In a mobile robot a 4.8 kg battery slides in from the rear against fixed front stops, and this part must hold it there yet come off quickly for a battery change. Measured from the battery's middle and its underside, the rear face is at x 120, and a tray ear level with the underside offers two M5 fixing points at x 132, y ±14. A foam pad 30 wide, 20 high and 3 thick presses on the battery and should be squeezed to 2; the battery's handle sticks out to the rear from z 60 upward. Hard braking on a ramp pushes with about 20 N. The space is dry and indoors, and 500 are made a year.

Only 20 N has to be held, so a simple angle of 1.5 mm DC01 is enough: laser-cut, bent once and zinc plated.

Its upright face stands at x 122. That leaves 2 mm for the 3 mm pad, which keeps the battery pressed forward without rattle. The upright is 30 mm high, so it backs the whole pad yet stays 30 below the handle. With the push at mid-pad, 18 mm up, the bend sees 20 x 18 / 18 mm³ = 20 MPa.

The foot reaches x 139.5 and lies on the tray's ear. Two 5.5 mm holes take the screws from above, clear of the bend. The part is 48 mm wide, which gives both screws a full seat. Undo the two screws, and the battery's way out is free.

The model, in build123d:

```python
"""Battery stop. Presses the battery against the front stops; without it the battery slides freely out to the rear."""

from math import radians, tan
from build123d import *

SKIN = 1.5  # sheet of this stop and of the battery tray
CLEAR = {3: 3.4, 4: 4.5, 5: 5.5, 6: 6.6}  # clearance holes
BATTERY_L = 240
BATTERY_EAR = 18
BATTERY_EAR_HALF = 24
BATTERY_SCREWS = [(a * 132, b * 14) for a in (-1, 1) for b in (-1, 1)]
FOAM_GAP = 2
BATTERY_STOP_H = 30
UP = (Align.CENTER, Align.CENTER, Align.MIN)
CUT = Mode.SUBTRACT


def rods(places, d, z0, z1, mode=Mode.ADD, draft=0):
    """Upright cylinders; with draft they narrow from z0 toward z1."""
    far = d / 2 - abs(z1 - z0) * tan(radians(draft))
    with Locations(*[(x, y, min(z0, z1)) for x, y in places]):
        if draft:
            Cone(*((d / 2, far) if z1 > z0 else (far, d / 2)), abs(z1 - z0), align=UP, mode=mode)
        else:
            Cylinder(d / 2, abs(z1 - z0), align=UP, mode=mode)


def holes(places, d, z0, z1, draft=0):
    rods(places, d, z0, z1, CUT, draft)


def outline(plane, points):
    """A polygon; a third number rounds that corner."""
    with BuildSketch(plane) as sketch:
        Polygon(*[p[:2] for p in points], align=None)
        for x, y, radius in [p for p in points if len(p) > 2]:
            fillet(sketch.vertices().sort_by_distance((x, y, 0))[0], radius)
    return sketch.sketch


def folded(plane, points, t, r=None):
    """The section of a sheet bent at each point of a path, with the metal on the path's left."""
    r = r or t
    path = [Vector(*p) for p in points]
    ways = [(b - a).normalized() for a, b in zip(path, path[1:])]
    near, far = [], []
    for p, a, b in zip(path, ways[:1] + ways, ways + ways[-1:]):
        q = p + Vector(-a.Y - b.Y, a.X + b.X) * (t / (1 + a.dot(b)))
        turn = a.cross(b).Z
        radii = [(), ()] if abs(turn) < 1e-9 else [(r + t,), (r,)] if turn > 0 else [(r,), (r + t,)]
        near.append((p.X, p.Y, *radii[0]))
        far.append((q.X, q.Y, *radii[1]))
    return outline(plane, near + far[::-1])


def span(section, way, start, end, mode=Mode.ADD):
    """Extrudes a section that is drawn through the origin, from start to end along an axis."""
    extrude(Pos(way.direction * start) * section, amount=end - start, dir=way.direction, mode=mode)


x = BATTERY_L / 2 + FOAM_GAP
with BuildPart() as stop:
    span(folded(Plane.XZ, [(x, BATTERY_STOP_H), (x, 0), (BATTERY_L / 2 + SKIN + BATTERY_EAR, 0)], SKIN), Axis.Y, -BATTERY_EAR_HALF, BATTERY_EAR_HALF)
    holes(BATTERY_SCREWS[2:], CLEAR[5], 0, SKIN)

result = stop.part
```
